Behind each post flange of a server rail sits a sprung plunger, and this piece encloses it. It also holds the server's ear screw. Lengths run back from the flange's post side, heights from the plunger's axis, in mm.

- Flange 1.5 thick. The bracket's floor lies 8 below the axis and meets the flange in a bend of 1.2 inside radius; from 14 on it bends up at 45° to a step 2.5 higher. Rivets of 2.5 at length 7.2, 12.8 to either side.
- Plunger: rim 12 square; round tail of 10.6 that ends at 6.3 and must be stopped after 7.2 of travel.
- Spring: outside 7.8, wire 0.5, up to 6 N; it needs a seat and centring.
- Ear screw: M5 on the axis, through plunger and spring, tightened by hand to about 1 N·m. It must not pinch the plunger.
- Quantity 200,000 a year.

A hat section with a back wall does all of it in one stamping. It is DC01, 1.5 mm, because the soft steel lets a collar be drawn and tapped; then it is tumbled and zinc plated.

The hat is 13 mm wide inside, 0.5 mm clear of the rim on each side. The back wall folds down from the roof with its face at 13.5, which stops the tail after 7.2 mm. Its collar stands 1.3 mm forward and is 6.5 mm across, so it centres a spring of 6.8 mm bore and brings the M5 thread to 2.8 mm.

At 1 N·m the screw pulls with roughly 1 / (0.2 × 0.005) = 1,000 N. The sides take this: they end 0.1 mm short of flange and back wall, so the screw closes those gaps and then presses along the sides, not on the plunger. More than about 1.2 N·m may dish the back wall, which is still to be tested.

The feet run from 2.8 to 12.5, clear of the bracket's bends at both ends. The back wall reaches back to 15, where the floor has risen to 7.5 below the axis, so it stops at 6 below.

The model, in CadQuery:

```python
"""Plunger housing. The ear screw draws the back wall onto the two sides, and these onto the flange.

Lengths run along y from the flange's post side; z = 0 lies POST_Z below the plunger's axis.
"""

import cadquery as cq

POST_Z = 18
BRACKET_T = 1.5
BEND_R = 1.2
BASE_Z = 8.5
RIVET_X = 12.8
RIVET_Y = 7.2
RIVET_HOLE = 2.6
HOUSING_T, HOUSING_R, HOUSING_W, HOUSING_SPAN, HOUSING_TOP, HOUSING_GAP, BACK_Y, BACK_Z = 1.5, 0.8, 16, 34, 26, 0.1, 13.5, 12
HOUSING_FRONT, HOUSING_REAR, ROOF_REAR = BRACKET_T + HOUSING_GAP, BACK_Y - HOUSING_GAP, BACK_Y - HOUSING_R
FOOT_FRONT, FOOT_REAR, FOOT_Z = HOUSING_FRONT + BEND_R, 12.5, BASE_Z + BRACKET_T
EAR_THREAD, COLLAR_H = 5, 1.3  # M5 for the ear screw

t, corner = HOUSING_T, HOUSING_T + HOUSING_R
roof_x = HOUSING_W / 2 - corner  # where the flat of the roof ends

# Roof, side and foot of one half, then the other half
housing = (
    cq.Workplane("XZ", origin=(0, HOUSING_FRONT, 0))
    .moveTo(0, HOUSING_TOP)
    .hLineTo(roof_x)
    .tangentArcPoint((corner, -corner))
    .vLineTo(FOOT_Z + corner)
    .tangentArcPoint((HOUSING_R, -HOUSING_R))
    .hLineTo(HOUSING_SPAN / 2)
    .vLineTo(FOOT_Z)
    .hLineTo(HOUSING_W / 2 + HOUSING_R)
    .tangentArcPoint((-corner, corner))
    .vLineTo(HOUSING_TOP - corner)
    .tangentArcPoint((-HOUSING_R, HOUSING_R))
    .hLineTo(0)
    .close()
    .extrude(-(HOUSING_REAR - HOUSING_FRONT))
    .mirror("YZ", union=True)
)

foot_ends = (  # the feet clear the bracket's bends
    cq.Workplane("XY", origin=(0, 0, FOOT_Z))
    .pushPoints([(0, FOOT_FRONT - corner), (0, FOOT_REAR)])
    .box(HOUSING_SPAN, corner, corner, centered=(True, False, False))
)
roof_end = (
    cq.Workplane("XY", origin=(0, ROOF_REAR, HOUSING_TOP - corner))
    .box(HOUSING_W, corner, corner, centered=(True, False, False))
)
housing = housing.cut(foot_ends).cut(roof_end)
housing = housing.faces("<X or >X").edges("|Z").fillet(t)

rivet_holes = (
    cq.Workplane("XY", origin=(0, RIVET_Y, FOOT_Z))
    .pushPoints([(-RIVET_X, 0), (RIVET_X, 0)])
    .circle(RIVET_HOLE / 2)
    .extrude(t)
)
housing = housing.cut(rivet_holes)

# Back wall, bent down from the roof
back_bend = (
    cq.Workplane("YZ", origin=(0, ROOF_REAR, HOUSING_TOP - corner))
    .circle(corner)
    .circle(HOUSING_R)
    .extrude(roof_x, both=True)
    .intersect(roof_end)
)
back = (
    cq.Workplane("XY", origin=(0, BACK_Y, BACK_Z))
    .box(HOUSING_W, t, HOUSING_TOP - corner - BACK_Z, centered=(True, False, False))
)
housing = housing.union(back_bend).union(back)

# the collar also centres the spring
ear = cq.Workplane("XZ", origin=(0, BACK_Y, POST_Z))
collar = ear.circle((EAR_THREAD + t) / 2).extrude(COLLAR_H)
ear_hole = ear.circle(EAR_THREAD / 2).extrude(COLLAR_H + t, both=True)
housing = housing.union(collar).cut(ear_hole)

result = housing
```
